Frame of a claw that sets a 72 g cone on a pole. Datum: wrist axis; x outwards, y square to the fingers' plane, z along the axis, mm.

- Wrist: the arm's end fills z −21 to 25.5. A servo disc's face is at z −26, with four M3 on a 14 circle; it gives 2.1 N m at stall. On the other side a pin carries a bearing 3 × 10 × 4 from z 26.
- Claw servo, 40 × 20 × 38: output along +y at x 43, z −15, its disc's face at y 2. Its body fills z −25 to 15. Its tabs' upper faces are at y −13.5, with four M3 holes at x 38 and 48, z −29 and 19.
- Second finger: turns on an M4 screw at x 43, z 15. Both fingers' undersides are at y 2.
- Cone's plate: its top passes through (115, −61) and falls 12 degrees outwards. M3 fixings at (42.6, −45.6), z −37.5 and 27.5.
- The claw servo's lead leaves the body's end at z −25, at x 43, y −31, and must get out with its plug on.
- One needed a year.

The neighbours lie in three directions, so a printed shape beats anything cut from sheet. It is sintered PA12, with the wrist bearing's seat reamed.

A fork of two 5 mm arms straddles the wrist. One is screwed to the servo's disc: at stall each screw takes 2.1 / (4 × 0.007) = 75 N, or 5 MPa in the nylon. The other holds the bearing, so the servo's shaft isn't bent.

A cross block from z −35 to 31 joins the arms and has a pocket for the claw servo. Its raised half ends at y 1.7, 0.3 below the second finger, and has an M4 insert for that finger's screw.

Two legs, 9 mm wide, go down beside the servo to the cone's plate. Their feet are cut at 12 degrees, so the plate lies flat on them. A notch in one leg lets the servo's lead through with its plug.

The part in CadQuery (millimetres):

```python
"""Deposit head."""

import math
import cadquery as cq

CLEAR = {3: 3.4, 4: 4.5}  # clearance holes for M3 and M4
INSERT_LENGTH = 6  # brass heat-set inserts, hole d + 1
LEAD_IN = 0.4
NYLON_PRESS = 0.04
SERVO_NOSE = 10
SERVO_TAIL = 30
SERVO_WIDTH = 20
SERVO_TAB_TOP = 8.5
SERVO_HOLES = [(x, y) for x in (14, -34) for y in (-5, 5)]  # 48 x 10
HORN_CIRCLE = 14
HORN_FACE = 7
POCKET_PLAY = 0.3
FORK_IN, FORK_ARM, FORK_R = 26, 5, 12
IDLER_BEARING_D = 10
FINGER_X = 43
FINGER_MODULE = 2
FINGER_TEETH = 15
FINGER_UNDER = 2
FINGER_APART = FINGER_MODULE * FINGER_TEETH / 2
CLAW_SERVO = FINGER_UNDER - HORN_FACE
CLAW_DECK, CLAW_ROOF, CLAW_HALF = CLAW_SERVO - SERVO_TAB_TOP, FINGER_UNDER - 0.3, 13
CONE_SEAT = (115, -61)
GUIDE_DROOP = 12
GUIDE_HOLES = [(-74, 37.5), (-74, -27.5)]


def polar(radius, degrees, centre=(0, 0)):
    return centre[0] + radius * math.cos(math.radians(degrees)), centre[1] + radius * math.sin(math.radians(degrees))


GUIDE_SEAT = cq.Plane(origin=(*CONE_SEAT, 0), xDir=(*polar(1, -GUIDE_DROOP), 0), normal=(*polar(1, 90 - GUIDE_DROOP), 0))
CLAW_SERVO_SEAT = cq.Plane(origin=(FINGER_X, CLAW_SERVO, -FINGER_APART), xDir=(0, 0, -1), normal=(0, 1, 0))


def block(x0, x1, y0, y1, z0, z1):
    return cq.Workplane("XY").box(x1 - x0, y1 - y0, z1 - z0, centered=False).translate((x0, y0, z0))


def insert_holes(workplane, points, d):
    return workplane.pushPoints(points).circle((d + 1) / 2).extrude(INSERT_LENGTH + 1)


def bearing_seat(top, depth, d):
    r = (d - NYLON_PRESS) / 2
    return (
        cq.Workplane("XZ")
        .polyline([(0, top - depth), (r, top - depth), (r, top - LEAD_IN), (r + LEAD_IN, top), (0, top)])
        .close()
        .revolve(360, (0, 0, 0), (0, 1, 0))
    )


def make_claw_frame():
    """A fork on the wrist servo's horn and an idler bearing; it carries the claw servo and the idler finger's post."""
    back, front, outer = FINGER_X - CLAW_HALF, FINGER_X + CLAW_HALF, FORK_IN + FORK_ARM

    frame = block(back, front, CLAW_DECK, CLAW_SERVO, -35, outer)
    frame = frame.union(block(back, front, CLAW_SERVO, CLAW_ROOF, -3, outer))

    # guide ribs, ending on the sloping guide seat
    slope = math.tan(math.radians(GUIDE_DROOP))
    rib = [(back + 2, CLAW_SERVO)]
    rib += [(x, CONE_SEAT[1] + (CONE_SEAT[0] - x) * slope) for x in (back + 2, front - 2)]
    rib += [(front - 2, CLAW_SERVO)]
    for _, y in GUIDE_HOLES:
        frame = frame.union(cq.Workplane("XY", origin=(0, 0, -y - 4.5)).polyline(rib).close().extrude(9))
    frame = frame.cut(block(FINGER_X - 4.5, FINGER_X + 4.5, -34, -28, -43, -32))  # way for the servo's lead and plug

    # fork arms
    for z in (-outer, FORK_IN):
        arm = (
            cq.Workplane("XY", origin=(0, 0, z))
            .moveTo(*polar(FORK_R, -90))
            .lineTo(back, CLAW_DECK)
            .lineTo(FINGER_X - 8, CLAW_DECK)
            .lineTo(FINGER_X - 8, CLAW_SERVO + 2)
            .lineTo(*polar(FORK_R, 65))
            .threePointArc(polar(FORK_R, 170), polar(FORK_R, -90))
            .close()
            .extrude(FORK_ARM)
        )
        frame = frame.union(arm)

    frame = frame.cut(insert_holes(cq.Workplane(GUIDE_SEAT), GUIDE_HOLES, 3))

    # claw servo pocket and its screws, from the underside of the deck
    pocket = (
        cq.Workplane(CLAW_SERVO_SEAT)
        .workplane(offset=-SERVO_TAB_TOP)
        .center((SERVO_NOSE - SERVO_TAIL) / 2, 0)
        .rect(SERVO_NOSE + SERVO_TAIL + 2 * POCKET_PLAY, SERVO_WIDTH + 2 * POCKET_PLAY)
        .extrude(SERVO_TAB_TOP + POCKET_PLAY)
    )
    frame = frame.cut(pocket)
    deck = cq.Workplane(CLAW_SERVO_SEAT).workplane(offset=-SERVO_TAB_TOP)
    frame = frame.cut(insert_holes(deck, SERVO_HOLES, 3))

    finger_post = cq.Workplane("XZ", origin=(FINGER_X, CLAW_ROOF, FINGER_APART))
    frame = frame.cut(insert_holes(finger_post, [(0, 0)], 4))

    horn_holes = (
        cq.Workplane("XY", origin=(0, 0, -outer))
        .polarArray(HORN_CIRCLE / 2, 0, 360, 4)
        .circle(CLEAR[3] / 2)
        .extrude(FORK_ARM)
    )
    frame = frame.cut(horn_holes)
    return frame.cut(bearing_seat(outer, FORK_ARM, IDLER_BEARING_D))


result = make_claw_frame()
```
